Design one blade of a four-bladed aircraft propeller that turns anticlockwise seen from above. Radii are from the propeller's axis.

- Thrust of the four together: 6.3 kN at 1,250 rpm for no more than 160 kW, and 9.4 kN at 1,500 rpm for up to a minute.
- The hub turns each blade about its length, and sets it at 15° for the hover. Its arms rise outward by 1.5°.
- Root: a round metal socket, bore 64.4, from radius 110 to 200. M10 bolts can cross it at radii 134 and 178, upright when the hub is at 0°.
- The tip must stay within radius 1,720, clear of the next propeller.
- Allow for 36 kN of outward pull at 1,500 rpm.
- Rain and grit. The outer leading edge gets a protective tape.
- 120 a year, on ordinary metal and wood machines, without moulds.

Without moulds, the blade has to be carved. Maple laminae, bonded with their grain along the blade, are strong in the direction of the pull and machine well on a router.

The root is a 64 mm round shank, which leaves 0.2 mm for adhesive. The bond covers π × 64 × 90 = 18,100 mm², so 36 kN gives 2 MPa. Two 10.5 mm holes take the bolts as a second hold. Past the socket, the shank blends into an aerofoil by radius 560.

The tip is at 1,600. The chord is widest near radius 640, at about 150 mm, and narrows to about 45. Thickness falls from 27 to 7 mm over the same length, which keeps mass away from the tip. The blade twists from 16° at the root to -5°, because the tip moves faster.

Bending is the weak point. At the shank, 2.35 kN at a lever of about 0.9 m gives 82 MPa before the outward pull relieves it, and the thinner blade further out sees more: near radius 640, about 1.05 kN m on 8,800 mm³ gives 120 MPa. Maple breaks at about 110, so the blade holds only through that relief. A spin test has to prove this.

CAD program (FreeCAD, mm):

```python
"""Anticlockwise blade."""

import math

import FreeCAD as App
import Part
from FreeCAD import Vector

SHANK_D = 64
SHANK_END = 110
GRIP_H = 41
BLADE_BOLTS = (134, 178)
BLADE_HOLE = 10.5
BLADE = [(SHANK_END, 90, 50, 16, 0), (230, 90, 50, 16, 0), (330, 100, 44, 16, 0.6), (440, 126, 37, 15, 0.95), (560, 146, 31, 13, 1), (640, 152, 27, 12, 1),
         (900, 138, 21, 6, 1), (1200, 108, 16, 0, 1), (1450, 74, 11, -3, 1), (1600, 44, 7, -5, 1)]
X = Vector(1, 0, 0)
Z = Vector(0, 0, 1)


def tan(angle):
    return math.tan(math.radians(angle))


def holes(points, along, d, depth):
    """Drills from each point."""
    return [Part.makeCylinder(d / 2, depth, Vector(*p), along) for p in points]


def lofted(sections):
    """A solid loft through closed wires."""
    return Part.makeLoft(sections, True, False, False, 8)


def bays(stations, count):
    """Runs of so many steps, each beginning where the last one ends."""
    return [stations[k:k + count + 1] for k in range(0, len(stations) - 1, count)]


def smooth(rows, at):
    """The row at a place between rows, on curves that never overshoot them."""
    k = min(max(sum(row[0] <= at for row in rows) - 1, 0), len(rows) - 2)
    rate = lambda i, c: (rows[i + 1][c] - rows[i][c]) / (rows[i + 1][0] - rows[i][0])

    def slope(i, c):
        p, q = rate(max(i - 1, 0), c), rate(min(i, len(rows) - 2), c)
        return 2 * p * q / (p + q) if p * q > 0 else 0

    h = rows[k + 1][0] - rows[k][0]
    t = (at - rows[k][0]) / h
    return [(1 + 2 * t) * (1 - t) ** 2 * rows[k][c] + t * (1 - t) ** 2 * h * slope(k, c) + t * t * (3 - 2 * t) * rows[k + 1][c] + t * t * (t - 1) * h * slope(k + 1, c)
            for c in range(1, len(rows[0]))]


BLADE_STATIONS, TRAILING_T = [*range(BLADE[1][0], 630, 30), *range(650, BLADE[-1][0] + 1, 95)], 2.4


def bezier(poles):
    curve = Part.BezierCurve()
    curve.setPoles(poles)
    return curve.toShape()


def blade_edges(radius):
    """Back, nose, face and trailing edge of a section: from the round shank to a cambered aerofoil whose nose points to +y."""
    (c, t, pitch, blend), h = smooth(BLADE, radius), TRAILING_T / 2
    quarter = [Vector(0, 1, 0), Vector(0, 1, -4 / 3 * tan(22.5)), Vector(0, 4 / 3 * tan(22.5), -1)]
    shank = [App.Rotation(X, 135 - 90 * k).multVec(point) * (SHANK_D / 2) for k in range(4) for point in quarter]
    foil = [(-0.55 * c, h), (-0.3 * c, 0.42 * t), (-0.08 * c, 0.62 * t), (0.15 * c, 0.62 * t), (0.55 * c, 0.62 * t), (0.55 * c, -0.38 * t), (0.15 * c, -0.38 * t),
            (-0.08 * c, -0.38 * t), (-0.3 * c, -0.16 * t), (-0.55 * c, -h), (-0.55 * c - h, -0.8 * h), (-0.55 * c - h, 0.7 * h)]
    turn = App.Rotation(X, pitch)
    points = [X * radius + turn.multVec(a * (1 - blend) + Vector(0, *b) * blend) for a, b in zip(shank, foil)]
    return [bezier((points * 2)[k:k + 4]) for k in (0, 3, 6, 9)]


def make_anticlockwise_blade():
    """At the hover's pitch four give 6.3 kN at 1,250 rpm and 9.4 kN at 1,500. At that speed a blade pulls with 36 kN, 2 MPa in the shank's bond. The hub's arms
    rise by 1.5°, so that this pull takes over a quarter of the thrust's bending off the shank, and more as the blade flexes."""
    pieces = [lofted([Part.Wire(blade_edges(radius)) for radius in stations])
              for stations in ((SHANK_END, BLADE_STATIONS[0]), *bays(BLADE_STATIONS, 3))]
    piece = pieces[0].multiFuse(pieces[1:])
    return piece.cut(holes([(r, 0, GRIP_H) for r in BLADE_BOLTS], Z * -1, BLADE_HOLE, 2 * GRIP_H))


result = make_anticlockwise_blade()
Part.show(result)
```
